Raised table for a drone's satellite receiver and compass.

- Datum: table centre.
- Receiver: a puck 46 mm across, taped on top at the centre. Its compass is disturbed by magnetic metal.
- Below: four posts at x ±12, y ±24, fastened by M3 screws from above with 5.7 mm heads.
- Above: four spacers, 5.5 mm across flats, 36 mm from the centre on the x and y axes, each with an M3 stud through the table. They carry a guard.
- If the craft tips over, up to 30 N may press on one spacer.
- Dry outdoor use; 1,000 a year.

The table sits right under a compass, so it is glass-epoxy laminate, which is neither magnetic nor conductive. At 2 mm it is routed and drilled flat.

A 62 mm disc carries the puck and encloses the four post holes with 2.6 mm of edge. The post screws' heads pass the puck by 1 mm. If they are steel, the compass must be calibrated in place.

The guard's spacers stand outside the disc, so four ears, 8.5 mm wide, reach out to them. A full disc that large would add area that carries nothing. With 30 N on one ear, the root sees 30 x 5 mm / 5.7 mm³ = 26 MPa, which laminate takes easily. The corners beside the ears have 3 mm fillets, so that a knock doesn't start a crack there. All eight holes are 3.2 mm for M3.

The model, in build123d:

```python
"""GPS plate."""

from build123d import *

M3_CLEAR = 3.2
PLATE_T = 2
TALL_POST_AT = (12, 24)
GPS_PLATE_D = 62
EAR_R = 36
EAR_W = 8.5
EAR_FILLET = 3
CUT = Mode.SUBTRACT


def eared_disc(d):
    with BuildSketch() as disc:
        Circle(d / 2)
        for angle in (0, 90):
            SlotCenterToCenter(2 * EAR_R, EAR_W, rotation=angle)
        fillet([v for v in disc.vertices() if abs(Vector(v).length - d / 2) < 1e-3 and min(abs(v.X), abs(v.Y)) > 1], EAR_FILLET)
        with PolarLocations(EAR_R, 4):
            Circle(M3_CLEAR / 2, mode=CUT)
    return disc.sketch


disc = eared_disc(GPS_PLATE_D)
with BuildPart() as plate:
    with BuildSketch():
        add(disc)
        with GridLocations(2 * TALL_POST_AT[0], 2 * TALL_POST_AT[1], 2, 2):
            Circle(M3_CLEAR / 2, mode=CUT)
    extrude(amount=PLATE_T)

result = plate.part
```
